Pupils press a large key on a hand controller; this lid closes the switch's housing and guides that key. They should see the switch inside. Datum: the housing's centre, z toward the key.

- Housing: clear polycarbonate, 20 mm square outside, 17 inside, mouth at z 13.5. It is closed for good.
- Circuit board: y 5.4 to 6.6, 16.4 wide, ends at z 13.4 and must be held there.
- Key: a hollow cap, 17 mm square inside, rim at z 16.3, roof at z 24.5 when released; it travels 0.7 mm.
- Key's stem: about 3.0 mm, at (0, 1.4), presses the switch, whose button starts at z 11.
- Key's hooks: two, half a turn apart, at x 4.4 to 5.6, y −3.7 to −0.7, with barbs out to about 6.1 that catch at z 13.5. They go in from outside.

Thumbs press off centre, and the key must not jam. 20,000 a year.

An off-centre thumb tilts the key, so the guide must be long. A square collar, 16.85 mm outside, stands 8 mm up into the cap and overlaps it by 6.7 mm. With under 0.2 mm of play the key tilts by about 1.5° at most. The collar ends at z 23, so the pressed roof still clears it by 0.8 mm. A bush with a 3.1 mm bore, 2.8 mm long, keeps the stem on the switch.

The lid is moulded in clear polycarbonate, which shows the switch and welds to the housing by ultrasound. On a flat underside, with no ridge to melt first, the weld would be weak and patchy, so the plate has a ridge 0.5 mm high and 0.6 mm wide at its foot, all round, over the middle of the housing's 1.5 mm wall. Round the collar a 1.6 mm rim stays free for the welding horn. A lip of 16.9 mm, 1.5 mm deep, locates the lid in the mouth. On the board's side the lip is thickened and has a 1.3 mm slot that holds the board's end. A round bush would stop only 0.1 mm from this thicker part, and mould steel that thin would soon break. So the gap is filled across the bush's full width of 5.3 mm, from y 1.4 to 4.15, leaving the bore open.

Two windows, 2.0 × 3.4 mm, let the key's hooks through. They leave 0.7 mm on the inner side, so each hook can bend in while its barb passes, then spring out under the plate.

CAD program (CadQuery, mm):

```python
"""Switch lid."""

import cadquery as cq

P = 10  # connector pitch
WALL = 1.5
LEAD_IN = 0.3
DRAFT = 0.52  # degrees
CUP_ROOM, LIP_H = 17, 1.5
SENSOR_BOARD_T = 1.2
SWITCH_CUP_L = 3 * P
SWITCH_BOARD_Y = 6.6
KEY_GUIDE_H, KEY_PLAY, KEY_STEM, KEY_BUSH_H = 8, 0.15, 3.1, 1.3
KEY_HOOK_X = (4.4, 5.5)
KEY_HOOK_Y = -2.2
KEY_HOOK_W = 3
TACT_AXIS = 4
RIDGE_W, RIDGE_H = 0.6, 0.5  # of the weld ridge, at its foot
KEY_STEM_AT = (0, SWITCH_BOARD_Y - SENSOR_BOARD_T - TACT_AXIS)

top = SWITCH_CUP_L / 2
under, middle = top - WALL, CUP_ROOM + WALL  # the plate's underside, and the square along the middle of the housing's wall
board_y = SWITCH_BOARD_Y - SENSOR_BOARD_T
lip_y = board_y - 1.25
FROM_LOW = (True, False, False)  # centred in x only

# melts into the housing's rim when the lid is welded
ridge = (
    cq.Workplane("YX", origin=(0, 0, under))
    .rect(middle + RIDGE_W, middle + RIDGE_W)
    .extrude(RIDGE_H, taper=30)
    .cut(
        cq.Workplane(origin=(0, 0, under - RIDGE_H))
        .rect(middle - 0.02, middle - 0.02)
        .extrude(RIDGE_H, taper=30)
    )
)

lip = (
    cq.Workplane(origin=(0, 0, under - LIP_H))
    .box(CUP_ROOM - 0.1, CUP_ROOM - 0.1, LIP_H, centered=(True, True, False))
    .cut(
        cq.Workplane(origin=(0, 1.2 - CUP_ROOM / 2, under - LIP_H))
        .box(CUP_ROOM - 2.4, lip_y - (1.2 - CUP_ROOM / 2), LIP_H, centered=FROM_LOW)
    )
    .cut(
        cq.Workplane(origin=(0, board_y - 0.05, under - LIP_H))
        .box(CUP_ROOM + 1, SENSOR_BOARD_T + 0.1, LIP_H, centered=FROM_LOW)
    )
)

lid = (
    cq.Workplane(origin=(0, 0, under))
    .rect(2 * P, 2 * P)
    .extrude(WALL)
    .edges("|Z")
    .fillet(0.8)
    .union(lip)
    .union(ridge)
)

# a collar guides the key's skirt, and a bush its stem; the welding horn bears on the rim round the collar
collar = (
    cq.Workplane(origin=(0, 0, top))
    .placeSketch(cq.Sketch().rect(CUP_ROOM - KEY_PLAY, CUP_ROOM - KEY_PLAY).vertices().fillet(0.5))
    .extrude(KEY_GUIDE_H, taper=DRAFT)
)
pocket = (
    cq.Workplane("YX", origin=(0, 0, top + KEY_GUIDE_H))
    .rect(CUP_ROOM - 2.4, CUP_ROOM - 2.4)
    .extrude(KEY_GUIDE_H, taper=DRAFT)
)
lid = lid.union(collar).cut(pocket)

bush = (
    cq.Workplane(origin=(*KEY_STEM_AT, under - KEY_BUSH_H))
    .circle((KEY_STEM + 2.2) / 2)
    .extrude(KEY_BUSH_H)
)
# joins the bush to the lip, as mould steel between them would be too thin
bridge = (
    cq.Workplane(origin=(*KEY_STEM_AT, under - KEY_BUSH_H))
    .box(KEY_STEM + 2.2, lip_y - KEY_STEM_AT[1], KEY_BUSH_H, centered=FROM_LOW)
)
lid = (
    lid.union(bush)
    .union(bridge)
    .copyWorkplane(cq.Workplane(origin=(0, 0, top)))
    .pushPoints([KEY_STEM_AT])
    .cskHole(KEY_STEM, KEY_STEM + 2 * LEAD_IN, 90)
)

hook_x = sum(KEY_HOOK_X) / 2 - 0.25
hook_slots = (
    cq.Workplane(origin=(0, 0, under))
    .pushPoints([(hook_x, KEY_HOOK_Y), (-hook_x, -KEY_HOOK_Y)])
    .rect(KEY_HOOK_X[1] - KEY_HOOK_X[0] + 0.9, KEY_HOOK_W + 0.4)
    .extrude(WALL)
)

result = lid.cut(hook_slots)
```
